- Job: with a second pad, keeps a hand-raised socket column from dropping when it is let go halfway. With its cord the column weighs about 8 N.
- Seat: a shallow pocket in the bore of a fixed ABS sleeve, radius 47.5 mm, 6.3 mm high and 31 degrees long. It has a ledge below and is open above, where a lid comes to rest level with the pocket's top edge.
- Runs against: an anodised aluminium column of radius 46 mm on the same axis, with about 0.3 mm of side play.
- The two pads sit at the rear, 90 degrees apart, and push the column forward on to its guide keys.
- Motion: 201 mm up and down, by hand, several times a day, dry.
- Wanted: about 4 N of drag from each pad, without marking the anodising.
- Number: 60,000 a year.

The gap between seat and column is 1.5 mm. I want a soft pad that fills it with some squeeze, so that play and wear don't end the drag at once. Felt 2 mm thick is pressed in by 0.5 mm, or 0.3 mm once the column rests on its keys, and it slides on anodised aluminium without scratching it.

The pad is 6 mm high, which leaves 0.3 mm below the resting lid, and covers 30 of the seat's 31 degrees. Laid flat it is a plain strip about 25 mm long, cut from self-adhesive felt on a steel-rule die; it takes the curve when pressed into the seat. On the way down the ledge supports it. On the way up only the glue holds it, but 4 N over some 150 mm2 is less than 0.03 MPa.

The drag itself depends on the felt, so I would set its grade on first samples.

CAD program (FreeCAD, mm):

```python
"""Brake pad."""

from math import cos, radians, sin

import FreeCAD as App
import Part
from FreeCAD import Vector

SEAT_R = 47.5
PAD_ARC = 30
PAD_H = 6
PAD_T = 2
PAD_R = SEAT_R - 0.05

inner = PAD_R - PAD_T
c, s = cos(radians(PAD_ARC / 2)), sin(radians(PAD_ARC / 2))

inner_start = Vector(inner * c, -inner * s, 0)
outer_start = Vector(PAD_R * c, -PAD_R * s, 0)
outer_end = Vector(PAD_R * c, PAD_R * s, 0)
inner_end = Vector(inner * c, inner * s, 0)

profile = Part.Wire([
    Part.LineSegment(inner_start, outer_start).toShape(),
    Part.Arc(outer_start, Vector(PAD_R, 0, 0), outer_end).toShape(),
    Part.LineSegment(outer_end, inner_end).toShape(),
    Part.Arc(inner_end, Vector(inner, 0, 0), inner_start).toShape(),
])

result = Part.Face(profile).extrude(Vector(0, 0, PAD_H))
Part.show(result)
```
